Left eye of a lifelike robot head, with a camera behind the pupil. 50 a year. Datum: the eye's centre, y to the rear, z up, x toward the nose.

- It turns 30° each way about z on a gimbal inside it, whose ends lie at z = ±10.45. M2 shoulder screws, 2.5 mm shoulders 2 long, heads 4 x 1, enter from outside.
- The gimbal itself pitches 20° each way on a pivot along x. A link 6 mm wide meets it behind the eye, on the temple side at y = 3.2, z = 7.2. It fills x = -2.6 to -4.6, and its screw's head reaches -6.5.
- A ball link, 4.8 mm ball and 5 mm high, turns the eye from x = -8.4, y = 1.5, z = 0. Its 2 x 9 mm thread-forming screw comes from above. Up to 45 N.
- Camera 5.5 mm round, 4.6 long, front at y = -11.9. A 12 mm iris is glued on there.
- Eyelids sweep round it at a radius of 14.6 mm. The silicone skin hooks round their edges, and comes in to 14.3 mm.
- The front must look like a white, smooth eye.

With lids at 14.6 mm and the skin's edge at 14.3, a radius of 14 leaves 0.6 mm of air under the lids and 0.3 mm under the skin. The ball is cut off flat 2.5 mm behind its centre, which opens it for the gimbal and gives a rim to print on. White resin, printed rim down, keeps supports off the visible front. The rim itself stands on short supports, not on the plate, because the pillar under the ball link reaches 1.3 mm past it.

The inside is hollowed to a radius of 12.4 mm, so the wall is 1.6 mm. At the poles the hollow is flattened at 10.6 mm, and the screw heads sit at 12.3. That leaves a 1.7 mm wall on a 2 mm shoulder, so the eye turns with 0.3 mm of end play. Both pole holes are reamed to 2.5 mm.

A 4.6 mm pillar under the ball link takes its screw in a 1.6 mm hole, and an opening above lets the driver in. The front has a 12.06 mm recess for the iris and a 5.6 mm bore for the camera. A notch in the rim clears the pitch link.

CAD program (build123d, mm):

```python
"""Left eyeball."""

import functools
from build123d import *

EYE_R = 14
FORMED_D = 1.6
EYE_SHAKE = 0.15
EYE_HOLLOW = 12.4
EYE_BACK = 2.5
EYE_POLE = 10.6
IRIS_D = 12
IRIS_SEAT = -11.9
CAMERA = (5.5, 4.6)
YAW_BALL = (8.4, 1.5)
SMALL_BALL = (4.8, 2.5)
POLE_PIN = (2.5, 2)
Y = Vector(0, 1, 0)
Z = Vector(0, 0, 1)
CUT = Mode.SUBTRACT
UP = (Align.CENTER, Align.CENTER, Align.MIN)


def spot(origin, z_dir, x_dir=None):
    return Location(Plane(origin, x_dir=x_dir, z_dir=z_dir))


def block(x, y, z, mode=Mode.ADD):
    """A box between two values each of x, y and z."""
    with Locations(tuple((a + b) / 2 for a, b in (x, y, z))):
        Box(*(abs(b - a) for a, b in (x, y, z)), mode=mode)


def peg(start, way, length, d, mode=Mode.ADD):
    """A round boss, or a flat-bottomed hole."""
    with Locations(spot(start, way)):
        Cylinder(d / 2, length, align=UP, mode=mode)


def bore(start, way, length, d, lead=0.3):
    """A hole with a lead-in at its mouth."""
    peg(start, way, length, d, CUT)
    with Locations(spot(start, way)):
        Cone(d / 2 + lead, d / 2, lead, align=UP, mode=CUT)


@functools.cache
def make_right_eyeball():
    with BuildPart() as room:
        Sphere(EYE_HOLLOW)
        block((-20, 20), (IRIS_SEAT + CAMERA[1], 20), (-EYE_POLE, EYE_POLE), Mode.INTERSECT)
        block((5.5, 20), (-20, YAW_BALL[1] + 2.5), (-20, -SMALL_BALL[1] - 1), CUT)  # shelf for the ball link
    with BuildPart() as ball:
        Sphere(EYE_R, rotation=(90, 0, 0))
        block((-20, 20), (EYE_BACK, 20), (-20, 20), CUT)
        add(room.part, mode=CUT)
        peg((*YAW_BALL, -SMALL_BALL[1]), -Z, 1.2, 3.2)
        peg((*YAW_BALL, -SMALL_BALL[1] - 1), -Z, 4.5, 4.6)
        peg((*YAW_BALL, -SMALL_BALL[1]), -Z, 5, FORMED_D, CUT)
        peg((*YAW_BALL, 4), Z, 12, 4.6, CUT)  # way for the driver
        peg(Y * IRIS_SEAT, -Y, 3, IRIS_D + 0.06, CUT)
        bore(Y * IRIS_SEAT, Y, CAMERA[1], CAMERA[0] + 0.1)
        peg(-Z * EYE_R, Z, 2 * EYE_R, POLE_PIN[0], CUT)
        for side in (-1, 1):  # seats for the heads of the pole screws
            seat = side * (EYE_POLE + POLE_PIN[1] - 2 * EYE_SHAKE)
            peg(Z * seat, Z * side, 3, 4.4, CUT)
            block((-2, 2), (0, EYE_BACK), (seat, side * EYE_R), CUT)
        block((3.6, 11), (EYE_BACK - 2.2, EYE_BACK), (7, EYE_R), CUT)  # room for the pitch link
    return ball.part


part = make_right_eyeball()

with BuildPart() as other:
    add(part)
    mirror(about=Plane.YZ, mode=Mode.REPLACE)

result = other.part
```
